The left track needs a roof that also supports the electronics and the covers. From the road under the robot's middle, in mm (left is negative x, y forward):

- The hull's side plate, x -222 to -227, has its top edge at z 242; behind y -200 the edge rises at 12.8 degrees.
- The track's highest point is z 226.
- Two rubber feet of the electronics case, 30 across with M6 screws, stand at z 245 at x -190, y -175 and -45. The case weighs 12 kg on four such feet; allow 3 g.
- An instrument arch leans its leg against a face at x -305.5. Its M6 studs, at y -75 and 105, z 269, must drop in from above.
- Cover screws M6 arrive at y -120, 20 and 150, z 267.
- An M6 earth screw goes at (-205, -110).
- The cover narrows from x -310 at y 235 to -205 at y 410, and from -310 at y -200 to -240 at y -490.

Mud and rain throughout. 40 a year.

One folded sheet of 3 mm 5052-H32 does all the jobs. It is laser cut, bent and welded along the side plate's top edge. Its underside at z 242 clears the track by 16 mm, and behind y -200 it is bent up to follow the plate.

Inboard, a ledge 160 long and 50 deep holds the electronics feet. At 3 g two feet press with 177 N, 32 mm from the side plate: 177 x 32 / (160 x 3² / 6) = 24 MPa, low even beside a weld.

Outboard, the edge turns up into a lip to z 281. It holds M6 clinch nuts for the cover screws and two open seats for the arch's studs. The rear seat is 6.6 wide and locates the arch; the front one is 8, so that the pitch of the studs need not be exact. Both have flared mouths.

Front and rear corners are cut back to stay inside the narrowing cover.

The model, in build123d:

```python
"""Left track guard."""

from math import atan2, degrees, radians, tan
from build123d import *

SKIN_T = 2
BODY_X = 310
SILL_Z = 246
WAIST_Y = -200  # behind this the flanks close in and the sill rises
TAIL_Y = -490
TAIL_SILL_Z = 312
CHEEK_Y = 235
ARCH_PLAY = 0.5  # a side, for the coats and for hood and nose to slide over the arch
ARCH_X = BODY_X - 2 * SKIN_T - ARCH_PLAY  # inside of the arch's legs
ARCH_STUDS_Y = (-75, 105)
ARCH_STUD_Z = 269
ARCH_SEATS = (6.6, 8)  # widths: the rear seat locates the arch and the front one leaves room
CHEEK_SCREWS_Y = (-120, 20, 150)
CHEEK_SCREW_Z = 267
HULL_X = 222
HULL_T = 3
HULL_BEND_R = 4
GUARD_Z = SILL_Z - 1
GUARD_X = 296
STUD_D = 6
RESISTOR_AT = (0, 68)
HIGH_ROW, LOW_ROW = -35, -67  # the entries are staggered, 41 apart
ELECTRONICS = dict(room=(290, 200, 100), at=(0, -110, 299), end_wall=9, floor=12, cove=8, lid=8, ears=(190, 65), ear_hole=7, earths=[(-180, 56), (180, 56)], bosses=(108, 70), pads=[RESISTOR_AT], screws=(9, 5), entries={
    "right motor": (1, -117, LOW_ROW, "Power socket"), "driving camera": (1, -91, HIGH_ROW, "Control socket"),
    "right encoder": (1, -65, LOW_ROW, "Control socket"), "thermal camera": (1, -39, HIGH_ROW, "Control socket"),
    "battery": (1, -13, LOW_ROW, "Cable gland M20"), "rod": (1, 13, HIGH_ROW, "Antenna coupler"),
    "vent": (1, 39, LOW_ROW, "Breather vent"), "left cone": (1, 65, HIGH_ROW, "Antenna coupler"),
    "trunk": (1, 91, LOW_ROW, "Cable gland M20"), "right cone": (1, 117, HIGH_ROW, "Antenna coupler"),
    "left sniffer": (-1, -117, HIGH_ROW, "Cable gland"), "microphone": (-1, -91, LOW_ROW, "Cable gland"),
    "right sniffer": (-1, -65, HIGH_ROW, "Cable gland"), "charge": (-1, -39, LOW_ROW, "Cable gland"),
    "switch": (-1, -13, HIGH_ROW, "Cable gland"), "stop": (-1, 13, LOW_ROW, "Cable gland"),
    "rear camera": (-1, 39, HIGH_ROW, "Control socket"), "left encoder": (-1, 65, LOW_ROW, "Control socket"),
    "turret": (-1, 91, HIGH_ROW, "Control socket"), "left motor": (-1, 117, LOW_ROW, "Power socket")})
CLINCH_HOLE = {4: 5.4, 5: 6.4, 6: 8.7}
FAR = 1000
SILL_SLOPE = degrees(atan2(TAIL_SILL_Z - SILL_Z, WAIST_Y - TAIL_Y))


def corners(x, y, at=(0, 0)):
    return [(at[0] + i * x, at[1] + j * y) for i in (-1, 1) for j in (-1, 1)]


def outline(points, plane=Plane.XY):
    """A sketch through corners (u, v) or rounded corners (u, v, radius)."""
    if sum(p[0] * q[1] - p[1] * q[0] for p, q in zip(points, points[1:] + points[:1])) < 0:
        points = points[::-1]
    with BuildSketch(plane) as sketch:
        Polygon(*[p[:2] for p in points], align=None)
        for u, v, radius in (p for p in points if len(p) == 3):
            fillet(sketch.vertices().sort_by_distance((u, v, 0))[0], radius)
    return sketch.sketch


def circles(points, d, plane=Plane.XY):
    with BuildSketch(plane) as sketch:
        with Locations(*points):
            Circle(d / 2)
    return sketch.sketch


def sill(y):
    """The cover's lower edge behind the waist."""
    return (y, SILL_Z + (WAIST_Y - y) * tan(radians(SILL_SLOPE)))


EARTH_AT = (205, ELECTRONICS["at"][1])


def bent(points, t, radius, plane):
    """The section of a folded sheet that lies to the left of a line of corners."""
    spots = [Vector(p) for p in points]
    ways = [(b - a).normalized() for a, b in zip(spots, spots[1:])]
    near, far = [], []
    for k, spot in enumerate(spots):
        a, b = ways[max(k - 1, 0)], ways[min(k, len(ways) - 1)]
        other = spot + Vector(-a.Y - b.Y, a.X + b.X) * (t / (1 + a.dot(b)))
        radii = () if a is b else (radius + t, radius) if a.cross(b).Z > 0 else (radius, radius + t)
        near.append((spot.X, spot.Y, *radii[:1]))
        far.append((other.X, other.Y, *radii[1:]))
    return outline(near + far[::-1], plane)


def pierce(points, d, plane=Plane.XY, depth=FAR):
    """Cuts round holes through the piece in hand, to both sides of the plane."""
    extrude(circles(points, d, plane), depth, both=True, mode=Mode.SUBTRACT)


def make_right_track_guard():
    under, rear, front, ledge = GUARD_Z - HULL_T, TAIL_Y + 6, 345, ELECTRONICS["ears"][0] - 18
    top, seat, middle = CHEEK_SCREW_Z + 14, ARCH_STUD_Z - STUD_D / 2, ELECTRONICS["at"][1]
    with BuildPart() as part:
        extrude(bent([(rear, sill(rear)[1] - SILL_Z + under), (WAIST_Y, under), (front, under)], HULL_T, HULL_BEND_R, Plane.YZ.offset(HULL_X)), GUARD_X - HULL_X)
        ramp = Plane(Pos(0, WAIST_Y, under) * Rot(-SILL_SLOPE, 0, 0))
        extrude(outline([(GUARD_X, -25), (GUARD_X, -300), (HULL_X + 10, -300)], ramp), 5, both=True, mode=Mode.SUBTRACT)
        extrude(outline([(GUARD_X, CHEEK_Y), (GUARD_X, front), (HULL_X + 10, front)]), FAR, mode=Mode.SUBTRACT)
        extrude(outline([(HULL_X, middle - 80), (ledge, middle - 80, 10), (ledge, middle + 80, 10), (HULL_X, middle + 80)], Plane.XY.offset(under)), HULL_T)
        extrude(bent([(GUARD_X, under), (ARCH_X, under), (ARCH_X, top)], HULL_T, HULL_BEND_R, Plane.XZ.offset(-CHEEK_SCREWS_Y[-1] - 20)),
                CHEEK_SCREWS_Y[-1] - CHEEK_SCREWS_Y[0] + 40)
        pierce([(y, CHEEK_SCREW_Z) for y in CHEEK_SCREWS_Y], CLINCH_HOLE[6], Plane.YZ)
        for y, width in zip(ARCH_STUDS_Y, ARCH_SEATS):  # the arch's studs drop into these seats
            edge = [(width / 2, seat, STUD_D / 2), (width / 2, top - 4), (width / 2 + 5, top + 1)]
            extrude(outline([(y + s * u, *rest) for s in (-1, 1) for u, *rest in edge[::s]], Plane.YZ), FAR, mode=Mode.SUBTRACT)
        pierce([*corners(*ELECTRONICS["ears"], ELECTRONICS["at"])[2:], EARTH_AT], CLINCH_HOLE[6])
    return part.part


right = make_right_track_guard()
with BuildPart() as part:
    mirror(right, Plane.YZ)

result = part.part
```
